- Keeps rain out between a drone's thin plastic canopy and the flat aluminium deck that it closes on. 100 a year.
- Datum: deck centre, nose +y, mm. The rim's outer edge runs through (±47, -166), (±54, -132), (±108, -100), (±108, 100), (±54, 132) and (±34, 194), with corners rounded to 12.
- The rim's edge is 1.2 thick. Four posts stop it 1.3 above the deck. For the last 8 before y = -143 the deck's edge lies about 3 inside the rim's.
- Behind y = -143 a hanging apron shields the joint, and the cooling air of a computer must get out there.
- The canopy comes off for service, and the seal must stay in place on the deck.

The posts fix the gap, so the seal must be soft enough to fill 1.3 mm without lifting a thin canopy. Closed-cell foam does that and does not soak up water. At 2 mm thick it is squeezed by 0.7 mm, or 35%, under the rim's edge.

The strip follows the rim's outer line and is 6 mm wide. The edge needs only 1.2 mm of that; the rest gives the adhesive backing a hold on the deck, so the seal stays there when the canopy is lifted.

It ends at y = -143 on both sides. Closing the ring would block the computer's air, and the apron already covers that stretch.

Self-adhesive sheet is cut by laser to the outline, which needs no die for 100 a year. For the last 8 mm toward the tail the rim runs outside the deck's edge, so the foam is hardly squeezed there. A rain test should watch that stretch.

The part in build123d (millimetres):

```python
"""Canopy gasket. Open under the apron, where the computer's cooling air leaves."""

from build123d import *

CANOPY_CORNER = 12
CANOPY_RIM = 1.3
APRON_Y = -143
CANOPY_ROWS = [
    (CANOPY_RIM, 8, [(47, -166), (54, -132), (108, -100), (108, 100), (54, 132), (34, 194)]),
    (9, 18, [(46.5, -165.3), (53, -131), (106, -99), (105, 95), (52.5, 129), (32.5, 189)]),
    (19, 28, [(45.5, -164), (51.5, -129), (101, -98), (99, 78), (49, 120), (30, 172)]),
    (30, 42, [(43, -160), (49, -126), (93, -96), (90, 58), (45, 108), (27, 147)]),
    (41, 52, [(38, -148), (45, -119), (81, -93), (79, 43), (41, 93), (24, 121)]),
    (48, 64, [(32, -133), (41, -110), (70, -89), (69, 36), (37, 80), (21, 102)]),
    (51.6, 90, [(25, -120), (35, -103), (60, -84), (59, 31), (32, 71), (17, 90)])]
GASKET_T, GASKET_W = 2, 6


def level(z):
    return Plane.XY.offset(z)


def whole(half):
    return [*half, *((-x, y) for x, y in reversed(half))]


def inset(corners, by):
    """An anticlockwise polygon with every side moved inward."""
    out = []
    for before, here, after in zip([corners[-1], *corners[:-1]], corners, [*corners[1:], corners[0]]):
        a, b = ((Vector(q) - Vector(p)).normalized().rotate(Axis.Z, 90) for p, q in ((before, here), (here, after)))
        moved = Vector(here) + (a + b) * (by / (1 + a.dot(b)))
        out.append((moved.X, moved.Y))
    return out


def rounded_outline(half, radius, z=0, by=0):
    with BuildSketch(level(z)) as outline:
        Polygon(*inset(whole(half), by), align=None)
        fillet(outline.vertices(), radius)
    return outline.sketch


half = CANOPY_ROWS[0][2]
with BuildPart() as gasket:
    with BuildSketch():
        add(rounded_outline(half, CANOPY_CORNER))
        add(rounded_outline(half, CANOPY_CORNER - GASKET_W, by=GASKET_W), mode=Mode.SUBTRACT)
        split(bisect_by=Plane.XZ.offset(-APRON_Y), keep=Keep.BOTTOM)
    extrude(amount=GASKET_T)

result = gasket.part
```
